- Holds two video aerials and a downward camera under a quadcopter's plate.
- Datum: plate underside on the centreline; depths are measured down from it.
- Plate: two M2 × 6 countersunk screws, 13 mm apart, through 3 mm of plate.
- Aerials: stems 4.4 mm across and 11 mm long, lying fore and aft, 24.2 mm to each side and 6.9 mm down. Each has a 12 mm cap in front. They must be replaceable and must not turn or creep out.
- Camera: board seat 6.5 mm down, two M2 × 4 screws 22.6 mm apart from below, through a 1 mm board. Its 6 × 3 mm socket stands 1.5 mm up from the board, with a lead going aft.
- Propeller blades sweep 16 mm down and lower, under the aerials.
- Load: a few grams at 10 g, and vibration. 400 a year.

Aerials that come out again want a clamp, not glue. Each end of this bar is a slit eye with a 4.4 mm bore and 1.5 mm of wall. An M2 screw from below, 5.4 mm from the stem's axis, closes the 0.8 mm slit and pinches it.

Squeezing an eye would split layers that lay across it. I therefore print the bar solid in PETG on its back, with the bores upright, so that the layers run round them. The stems enter from the front through a chamfer.

The bar is 6 mm thick fore and aft. The eyes reach 10.6 mm down, and a pinch screw's head 2 mm more, so 3 mm stay free above the blades. In the middle the underside is flat for the camera's board, with a recess 7 mm wide for its socket and lead. Plate, camera and pinch screws all run in heat-set inserts.

The model, in CadQuery:

```python
"""Aerial holder. A slit eye at each end pinches an aerial's stem; the downward camera hangs under the middle.

z points up from 34 mm below the plate's underside, which is at PLATE_Z. The front is toward -y, and the bar's middle lies at y = -33.
"""

import math
import cadquery as cq

SKID_H = 6
GUARD_T = 3
POST_L = 25
GUARD_TOP = SKID_H + GUARD_T
PLATE_Z = GUARD_TOP + POST_L
SIDES = (-1, 1)
M2_PRINTED = 2.3
INSERT_D, INSERT_L = 3, 3  # M2 heat-set insert
LEAD_IN = 0.3
SPINE_HALF = 23.5
NAV_HOLES = 22.6
BOSS_D = 5.6
AERIAL_AT = (24.2, -50, 27.1)
AERIAL_STEM = (4.4, 11)
HOLDER_Y, HOLDER_T, HOLDER_SCREWS, HOLDER_EYE, HOLDER_SLIT, PINCH_X = -33, 6, 13, 3.7, 0.8, 18.8
HOLDER_Z = AERIAL_AT[2] + HOLDER_SLIT / 2


def polar(r, angle, about=(0, 0)):
    return about[0] + r * math.cos(math.radians(angle)), about[1] + r * math.sin(math.radians(angle))


def lead_in(d, at):
    """The chamfer at the mouth of a bore that runs toward +y from a point on the front."""
    return cq.Workplane(
        obj=cq.Solid.makeCone(d / 2 + LEAD_IN, d / 2 - 0.1, LEAD_IN + 0.1, pnt=cq.Vector(*at), dir=cq.Vector(0, 1, 0))
    )


HOLDER_HOLES = [(s * HOLDER_SCREWS / 2, HOLDER_Y) for s in SIDES]
PINCH_SCREWS = [(s * PINCH_X, HOLDER_Y) for s in SIDES]
DOWN_SCREWS = [(s * NAV_HOLES / 2, HOLDER_Y) for s in SIDES]

x, z = AERIAL_AT[::2]
back = HOLDER_Y + HOLDER_T / 2
jaw_l = x - PINCH_X + BOSS_D / 2
slit_l = x - PINCH_X + BOSS_D


def section(at=(0, 0)):
    """A workplane on the bar's back, whose extrusions run to the front."""
    return cq.Workplane("XZ", origin=(at[0], back, at[1]))


holder = (
    section()
    .polyline([(0, PLATE_Z), (0, HOLDER_Z), (x, HOLDER_Z), polar(HOLDER_EYE, 40, (x, z)), (SPINE_HALF - 0.5, PLATE_Z)])
    .close()
    .extrude(HOLDER_T)
    .union(section((x, z)).circle(HOLDER_EYE).extrude(HOLDER_T))
    .union(section((x - jaw_l / 2, z - HOLDER_EYE / 2)).rect(jaw_l, HOLDER_EYE).extrude(HOLDER_T))
    .cut(section((x, z)).circle(AERIAL_STEM[0] / 2).extrude(HOLDER_T))
    .cut(section((x - slit_l / 2, z)).rect(slit_l, HOLDER_SLIT).extrude(HOLDER_T))
    .mirror("YZ", union=True)
)

# room for the camera's socket and lead
holder = holder.cut(section((0, HOLDER_Z)).rect(7, 5).extrude(HOLDER_T).edges("|Y").fillet(1))

top = cq.Workplane("XY", origin=(0, 0, PLATE_Z))
underside = cq.Workplane("XY", origin=(0, 0, HOLDER_Z))
holder = (
    holder.copyWorkplane(top)
    .pushPoints(HOLDER_HOLES)
    .hole(INSERT_D, INSERT_L + 1)
    .copyWorkplane(top)
    .pushPoints(PINCH_SCREWS)
    .cboreHole(M2_PRINTED, INSERT_D, INSERT_L + 1)
    .cut(underside.pushPoints(DOWN_SCREWS).circle(INSERT_D / 2).extrude(INSERT_L + 1))
)

for s in SIDES:
    holder = holder.cut(lead_in(AERIAL_STEM[0], (s * x, HOLDER_Y - HOLDER_T / 2, z)))

result = holder
```
